Holds a foot-operated hydraulic pump upright on the base rail of a site machine. 200 a year.

Datum: the rail's top face, at the middle of the pump's rear face.

- The pump body is 54 mm square and starts 65 mm above the rail. Its rear face has four M6 threads, 17 mm either side of the middle, at heights of 80 and 130 mm.
- The rail is 40 mm wide; the pump's rear face stands 6 mm behind the rail's front edge. The bracket is welded to the rail.
- Two ribs will be welded behind the lowest 44 mm.
- At full pressure the pump is pulled down with 1.6 kN along its axis, 27 mm in front of its rear face, and forward with 0.9 kN at a height of 50 mm.
- The bracket may not stand out beside the pump.

The pull acts in front of the bracket, so bending governs. The weakest place is the bare plate just above the ribs. With 8 mm plate, 54 mm wide, the downward pull has an arm of 27 + 4 = 31 mm and the forward pull one of 6 mm. That makes 55 N m on 576 mm³, or 95 MPa, comfortable for S235.

A flat plate is enough: as wide as the pump, 143 mm high, ending 13 mm above the upper screws. Four 6.6 mm clearance holes let the M6 screws enter from behind. The outline and holes are laser-cut in one go, with 2 mm corner radii. The straight lower edge stands on the rail for its weld. The plate is tumbled to take off the burr, then painted with the welded base.

The part in CadQuery (millimetres):

```python
"""Pump bracket. Its origin is at the foot of the pump body, in the middle of the rear face: 65 above the brief's datum on the rail."""

import cadquery as cq

CLEAR = {4: 4.5, 5: 5.5, 6: 6.6, 8: 9, 10: 11}
THICK = 8
RAIL = 40
RAIL_Z = 170
PUMP_Z = 255
PUMP_W = 54
PUMP_BOLTS = [(x, z) for x in (-17, 17) for z in (15, 65)]

bottom, top = RAIL_Z + RAIL / 2 - PUMP_Z, 78

bracket = (
    cq.Workplane("XZ")
    .center(0, (bottom + top) / 2)
    .rect(PUMP_W, top - bottom)
    .extrude(-THICK)
    .edges("|Y")
    .fillet(2)
    .faces("<Y")
    .workplane(origin=(0, 0, 0))
    .pushPoints(PUMP_BOLTS)
    .hole(CLEAR[6])
)

result = bracket
```
